Four equal legs carry the pressure vessel of a floor-standing steam steriliser. Each fills the height between a 4 mm steel tray and a steel cap, 30 mm square and 8 mm thick, whose underside is 614 mm above the tray. The leg axes lie 130 mm to either side of the vessel's axis and 205 mm in front of or behind it. The vessel's insulation reaches a radius of 216 mm.

A plastic water tank stands against one leg, with its wall 15 mm from the leg's axis. Two 20 mm wide rubber straps are stretched round tank and leg, 171 and 441 mm above the tray.

Take the worst case as the whole machine on one leg: 150 kg dry, 20 kg of load and 5 kg of water, so 1.7 kN. Pushing the machine over a floor adds 75 N sideways at the top of each leg. The air inside is warm and at times damp. We need 2,400 a year.

This is a short column with a light side load, so I saw it from 30 × 30 × 3 mm square tube in S235, 614 mm long. It has no holes. The tray and the cap are welded to its square ends, and it is powder-coated after welding against the damp.

The 1.7 kN on about 311 mm² of steel is only 5.5 MPa. The side push matters more: 75 N × 614 mm = 46 N·m, which on a section modulus of about 2,480 mm³ gives 19 MPa. As a plain cantilever the top would move about 0.7 mm.

The 30 mm width matches the cap and puts a flat face exactly against the tank. It also leaves about 7.5 mm between the nearest corner and the vessel's insulation. The outside corners have a 4 mm radius, so the stretched rubber straps don't lie on a sharp edge. A 3 mm wall welds readily to the 4 mm tray.

The part in build123d (millimetres):

```python
"""Leg."""

from build123d import *

FLOOR = 75
DECK = 735
BASE_T = 4
BASE_TOP = FLOOR + BASE_T
HEADER_TOP = DECK - 14
HEADER_T = 20
HEADER_Z = HEADER_TOP - HEADER_T
LEG, LEG_WALL, LEG_CAP = 30, 3, 8
LEG_L = HEADER_Z - LEG_CAP - BASE_TOP

with BuildPart() as leg:
    with BuildSketch():
        RectangleRounded(LEG, LEG, 4)
        RectangleRounded(LEG - 2 * LEG_WALL, LEG - 2 * LEG_WALL, 1, mode=Mode.SUBTRACT)
    extrude(amount=LEG_L)

result = leg.part
```
